The boom's lift cylinder is long and loaded in compression, so when it is fully out its piston must still be 280 mm away from the gland. That keeps the two guides far apart and the rod steady. Design the part that stops the piston there.

It lives in oil on the rod's side. The rod is 50 mm, the bore 90 mm. The piston's landing face is a ring from 51 to 59 mm diameter, and the gland's face is wider. An oil hole in the barrel's wall, close to the gland, must never be shut off. At relief pressure the piston arrives with 159 kN. One per machine, 30 a year.

A plain sleeve on the rod does the job, 280 mm long. It is glued to the rod, up against the piston. Piston and gland would trap it even if it were loose, but then it would rub along the chrome that runs through the rod seal.

The bore is 50.2 mm, so it slips onto the rod freely and leaves 0.1 mm all round for the glue. The outside is 60 mm, just over the piston's landing ring. That gives 848 mm² of section, which 159 kN loads to 188 MPa. On the piston's narrower ring, about 680 mm², the end sees some 233 MPa. S355 bears both. A thinner tube would lose part of that ring.

Going thicker would gain little and take room from the oil. At 60 mm there are 15 mm all round to the barrel, so the hole near the gland stays open when the sleeve stands in front of it. It is turned from tube, with both ends faced square so that it doesn't push the piston askew.

The part in build123d (millimetres):

```python
"""Lift stop tube."""

import math
from collections.abc import Callable
from dataclasses import dataclass
from build123d import *

BOSS_D = {25: 46, 40: 70, 50: 80}
SHOULDER = (-165, 2235)
LIFT_BASE = (205, 1020)
BOOM_ANGLE = 37
SHOULDER_RANGE = (-55, 35)
LIFT_TIP = (315, -8)


def polar(r, angle, centre=(0, 0)):
    return (centre[0] + r * math.cos(math.radians(angle)), centre[1] + r * math.sin(math.radians(angle)))


def heading(a, b):
    return math.degrees(math.atan2(b[1] - a[1], b[0] - a[0]))


def swung(point, angle, origin=(0, 0)):
    """A point of a link that is turned by angle and hinged at origin."""
    return polar(math.hypot(*point), heading((0, 0), point) + angle, origin)


WORKING_BAR, RELIEF_BAR = 220, 250
CAP_T = 20
CAP_STOP = 30
PISTON_L = 65
ROD_SEAT = 20
GLAND_NOSE = 20
PORT_INSET = 32
ROD = {90: 50, 80: 50, 50: 35}


@dataclass(frozen=True)
class Ram:
    name: str
    bore: int
    pin: int
    span: Callable  # from pin to pin, at a value of the joint that it works
    ends: tuple  # that joint's range
    speed: int
    stop_tube: int = 0
    pulls: bool = False  # the load bears on the rod's side
    bar: tuple = (WORKING_BAR, RELIEF_BAR)
    push_bar: tuple = (WORKING_BAR, RELIEF_BAR)  # where the full bore's side alone has a lower port relief
    tip_pin: int = 0  # where it differs from the base's
    nipples: tuple = (-90, -90)  # where the grease nipples of base and tip look

    def force(self, bar, push_bar):
        """In the weaker of the directions that are loaded."""
        return round(min(bar * (self.bore ** 2 - self.pulls * self.rod ** 2), push_bar * self.bore ** 2) / 10 * math.pi / 4, -2)

    def travel(self, angle):
        return round(self.span(angle) - self.span(0), 1)

    rod = property(lambda self: ROD[self.bore])
    closed = property(lambda self: round(self.span(self.ends[0])))
    stroke = property(lambda self: round(self.span(self.ends[1])) - self.closed)
    out = property(lambda self: self.span(0) - self.closed)
    barrel = property(lambda self: CAP_STOP + PISTON_L + self.stroke + self.stop_tube + GLAND_NOSE)
    rod_length = property(lambda self: self.closed - (BOSS_D[self.pin] + BOSS_D[self.tip_pin or self.pin]) / 2 - CAP_T - CAP_STOP - PISTON_L + ROD_SEAT)
    ports = property(lambda self: (CAP_STOP - 10, self.barrel - PORT_INSET))


LIFT_RAM = Ram("Lift", 90, 40, lambda angle: math.dist(LIFT_BASE, swung(LIFT_TIP, BOOM_ANGLE + angle, SHOULDER)), SHOULDER_RANGE, speed=36, stop_tube=280)


def outline(*corners, mode=Mode.ADD):
    """A closed figure. A corner is (x, y), (x, y, fillet radius) or, where it runs round a pin, (x, y, 0, radius)."""
    corners = [(*c, 0, 0)[:4] for c in corners]
    if sum(a[0] * b[1] - a[1] * b[0] for a, b in zip(corners, corners[1:] + corners[:1])) < 0:
        corners.reverse()
    runs = []
    for a, b in zip(corners, corners[1:] + corners[:1]):
        way = heading(a, b) + math.degrees(math.asin((a[3] - b[3]) / math.dist(a[:2], b[:2])))
        runs.append([polar(a[3], way - 90, a), polar(b[3], way - 90, b), way])
    arcs = []
    for k, corner in enumerate(corners):
        before, after = runs[k - 1], runs[k]
        if corner[2]:
            back = corner[2] * abs(math.tan(math.radians(after[2] - before[2]) / 2))
            before[1], after[0] = polar(-back, before[2], corner), polar(back, after[2], corner)
        if corner[2] or corner[3]:
            arcs.append(Edge.make_tangent_arc(before[1], polar(1, before[2]), after[0]))
    face = Face(Wire(arcs + [Edge.make_line(a, b) for a, b, _ in runs if math.dist(a, b) > 1e-6]))
    add(face if face.normal_at().Z > 0 else -face, mode=mode)


def turned(*profile):
    """A piece of revolution about z, from its half section as (diameter, z)."""
    with BuildPart() as piece:
        with BuildSketch(Plane.XZ):
            outline(*[(d / 2, z) for d, z in profile])
        revolve(axis=Axis.Z)
    return piece.part


def sleeve(outside, bore, length, lead=0.0):
    """A ring or tube that stands on z = 0, with a lead-in chamfer on its four edges if one is given."""
    if not lead:
        return turned((bore, 0), (outside, 0), (outside, length), (bore, length))
    end = [(bore, lead), (bore + 2 * lead, 0), (outside - 2 * lead, 0), (outside, lead)]
    return turned(*end, *[(d, length - z) for d, z in end[::-1]])


ram = LIFT_RAM

result = sleeve(ram.rod + 10, ram.rod + 0.2, ram.stop_tube)
```
